This shaft carries and turns the arm of a greeting robot. All distances run outward from the gearbox's face.

The gearbox shaft is 8 mm in diameter, ends at 25 mm and has a 3 mm key; a pilot ring stands 5 mm out round it. Two 15 x 32 x 9 ball bearings sit at 29 to 38 and 48 to 57 mm, with a 10 mm sleeve between. The housing's bore is 22.5 mm as far as 26 mm out, then 28 mm up to the first bearing. A friction clutch starts at 84 mm and grips the arm at 93 mm. Its plates have D-shaped bores for a 10 mm shaft, 8 mm over the flat. With springs and an M10 x 1 nut it ends at 111 mm.

The clutch slips at 6.5 N m and is squeezed with 1,150 N. A sideways pull on the arm puts 600 N across the shaft at 93 mm. 200 a year.

Every seat is round and in line, so this is a turned part in C45, with a slot and a flat milled afterwards, then blackened.

The inner end is a 20 mm hub with an 8 mm bore that slips over the gearbox shaft. It starts at 7 mm, 2 mm clear of the pilot, and a 3 mm slot through its wall takes the key. The hub's end at 29 mm is the shoulder for the first bearing.

The 15 mm journal runs on to 84 mm, with a circlip groove at 57 mm that holds bearings and sleeve. The step down to 10 mm backs the clutch. From there to 113 mm runs the flatted end, threaded M10 x 1 where the nut works.

At that step 600 N acts with a 9 mm lever: about 79 MPa of bending in the D section, plus 17 MPa from the squeeze. At the circlip groove, 600 N x 36 mm gives 75 MPa.

The model, in build123d:

```python
"""Shoulder shaft."""

import math
from functools import cache
from build123d import *

LEAD = 0.5  # lead-in chamfer
B6002 = (15, 32, 9)
SHAFT_CLIPS = {15: (14.3, 1.1, 1, 2.2), 25: (23.9, 1.3, 1.2, 3)}  # DIN 471, by shaft: the groove's diameter and width, the clip's thickness and breadth
SHOULDER_MOTOR_SHAFT = (8, 25, 3)
SEAT_Z = 29
SLEEVE = (19, 10)
STACK_END = SEAT_Z + 2 * B6002[2] + SLEEVE[1]
SOCKET_D, SOCKET_Z, SOCKET_END = 20, 7, 27
CLUTCH_Z = 84
CLUTCH_SHAFT = 10
CLUTCH_FLAT = 8
CLUTCH_END = 113


def tan(degrees):
    return math.tan(math.radians(degrees))


def half_section(points):
    """The section of a turned piece, from its corners (radius, z)."""
    with BuildSketch(Plane.XZ) as section:
        Polygon(*points, align=None)
    return section.sketch


@cache
def make_shoulder_shaft():
    """Its socket goes over the gearbox's shaft and key. Its end, M10 x 1 with a flat, carries the clutch."""
    (d, length, key), (groove, width, _, _) = SHOULDER_MOTOR_SHAFT, SHAFT_CLIPS[B6002[0]]
    bore, hub, r, tip = d / 2, SOCKET_D / 2, B6002[0] / 2, CLUTCH_SHAFT / 2
    socket = [(0, SOCKET_END + bore * tan(31)), (bore, SOCKET_END), (bore, SOCKET_Z + LEAD), (bore + LEAD, SOCKET_Z), (hub, SOCKET_Z), (hub, SEAT_Z), (r, SEAT_Z)]
    seat = [(r, STACK_END), (groove / 2, STACK_END), (groove / 2, STACK_END + width), (r, STACK_END + width), (r, CLUTCH_Z - LEAD), (r - LEAD, CLUTCH_Z)]
    with BuildPart() as shaft:
        revolve(half_section([*socket, *seat, (tip, CLUTCH_Z), (tip, CLUTCH_END - 1), (tip - 1, CLUTCH_END), (0, CLUTCH_END)]), Axis.Z)
        with BuildSketch(Plane.XZ):
            with Locations((0, SOCKET_Z)):
                SlotOverall(2 * (length - SOCKET_Z), key, rotation=90)
        extrude(amount=SOCKET_D, mode=Mode.SUBTRACT)
        with Locations((0, tip - CLUTCH_FLAT, CLUTCH_Z)):
            Box(CLUTCH_SHAFT, tip, CLUTCH_END, align=(Align.CENTER, Align.MAX, Align.MIN), mode=Mode.SUBTRACT)
    return shaft.part


result = make_shoulder_shaft()
```
